This cross wall of a towing vehicle carries a coupling unit on its rear face and two wheel suspensions on its front face. Heights are from the floor, x from the centre line.

- Spans 524 mm between side rails, from 20 mm up to a deck at 165.
- Coupling: seat 72 mm wide, from 105 to 164 high; four M8 at x ±27, heights 114 and 134; two 6 mm dowels at x ±12, height 124. A 600 N pull acts rearwards on it, 212 high.
- Each suspension block: four M6 at x ±81 and ±131, heights 30 and 46.
- M4 screws for a control unit at x ±54.5, height 60, on the front.
- Deck: M5 at x ±100 and ±235, 25 mm ahead of the rear face. An M12 × 1 sensor stands upright on the centre line, 24 mm ahead.
- Cable bundles in 36 mm grommets at x ±100, height 120; two 3 mm leads, passed through plug first, in a 14 mm slit grommet at each of x ±240, height 138.
- 100 a year, welded into the chassis.

The coupling's pull decides the plate. It tips the seat about its lower edge: 600 × 107 = 64 N m, or about 1.0 kN in each upper M8. I use 5 mm S235, laser-cut, with one bend.

The bend turns the top 35 mm forwards as a flange. It stiffens the edge nearest the pull, and gives the deck screws and the upright sensor a thread 5 mm deep without any welded lugs.

The coupling's screws have 9 mm clearance holes, and the dowels set its place. Welding moves a plate, so the dowel holes and all threads are finished afterwards, when the chassis is one piece. The suspension blocks bolt through 6.6 mm holes. The grommet holes stand clear of both patterns, so a cable can be changed without undoing a coupling or a drive.

CAD program (build123d, mm):

```python
"""Front bulkhead."""

from build123d import *

CLEARANCE = {3: 3.4, 4: 4.5, 5: 5.5, 6: 6.6, 8: 9}
FLOOR_Z, TOP_Z = 20, 165
BODY_X = 262
WALL_T = 5
WALL_FLANGE, WALL_SCREW = 35, 25  # the top flange, and its row of deck screws, from the rear face
LOOM_HOLE = 36
LOOM_Z = 120
LOOM_FRONT_X = 100
LEAD_HOLE = 14
LAMP_LEAD = (240, 138)
WALL_SCREWS_X = (-235, -100, 100, 235)
ARM_X = 108
ARM_T = 16
ARM_BOSS_W = 36
PIVOT_X = ARM_X + ARM_T - ARM_BOSS_W / 2
PIVOT_Z = 38  # middle height of a suspension block's screws
BLOCK_SCREWS = (50, 16)
DOWEL_HOLE = 6.1
GUIDE_SCREWS = [(x, z) for x in (-27, 27) for z in (114, 134)]
GUIDE_DOWELS = [(x, 124) for x in (-12, 12)]
EAR = 11
RELEASE_Z, RELEASE = 60, (120, 64, 32)  # the control unit: height of its middle, and its length, width and depth
CUT = Mode.SUBTRACT


def bent(plane, t, *corners):
    """The section of a sheet that is bent to an inner radius of t, along corners on the middle of its thickness."""
    with BuildSketch(plane) as section:
        with BuildLine():
            path = FilletPolyline(*corners, radius=1.5 * t)
        sides = [Wire(path.edges()).offset_2d(t / 2, side=side, closed=True) for side in (Side.LEFT, Side.RIGHT)]
        add([Face(side) if Face(side).normal_at().Z > 0 else -Face(side) for side in sides])
    return section.sketch


def grid(x, y):
    """The corners of a rectangle about the origin, or the ends of a line if one size is 0."""
    return sorted({(i * x / 2, j * y / 2) for i in (-1, 1) for j in (-1, 1)})


def about(centre, points):
    return [(centre[0] + x, centre[1] + y) for x, y in points]


def ears(size):
    """The screw holes in the flanges of a unit, about its middle."""
    return grid(size[0] - EAR, size[1] - 2 * EAR if size[1] > 80 else 0)


RELEASE_SCREWS = about((0, RELEASE_Z), ears(RELEASE))


def bulkhead(holes):
    """A cross wall with its rear face, which carries the coupling, on y = 0; the front lies toward -y, and z is the height from the floor.
    holes: those besides the coupling's, as (x, z, diameter)."""
    holes = holes + [(x, z, CLEARANCE[8]) for x, z in GUIDE_SCREWS] + [(x, z, DOWEL_HOLE) for x, z in GUIDE_DOWELS]
    with BuildPart() as wall:
        extrude(bent(Plane.YZ, WALL_T, (-WALL_T / 2, FLOOR_Z), (-WALL_T / 2, TOP_Z - WALL_T / 2), (-WALL_FLANGE, TOP_Z - WALL_T / 2)), BODY_X, both=True)
        with BuildSketch(Plane.XZ):
            for x, z, d in holes:
                with Locations((x, z)):
                    Circle(d / 2)
        extrude(amount=WALL_T, mode=CUT)
        with BuildSketch(Plane.XY.offset(TOP_Z)):
            with Locations(*[(x, -WALL_SCREW) for x in WALL_SCREWS_X]):
                Circle(5 / 2)  # M5, for the deck
            with Locations((0, -WALL_SCREW + 1)):
                Circle(12 / 2)  # M12 x 1, for the cage sensor
        extrude(amount=-WALL_T, mode=CUT)
    return wall.part


pivots = [(x, z, CLEARANCE[6]) for side in (-1, 1) for x, z in about((side * PIVOT_X, PIVOT_Z), grid(*BLOCK_SCREWS))]
looms = [(side * LOOM_FRONT_X, LOOM_Z, LOOM_HOLE) for side in (-1, 1)]

result = bulkhead(pivots + looms + [(side * LAMP_LEAD[0], LAMP_LEAD[1], LEAD_HOLE) for side in (-1, 1)] + [(x, z, 4) for x, z in RELEASE_SCREWS])
```
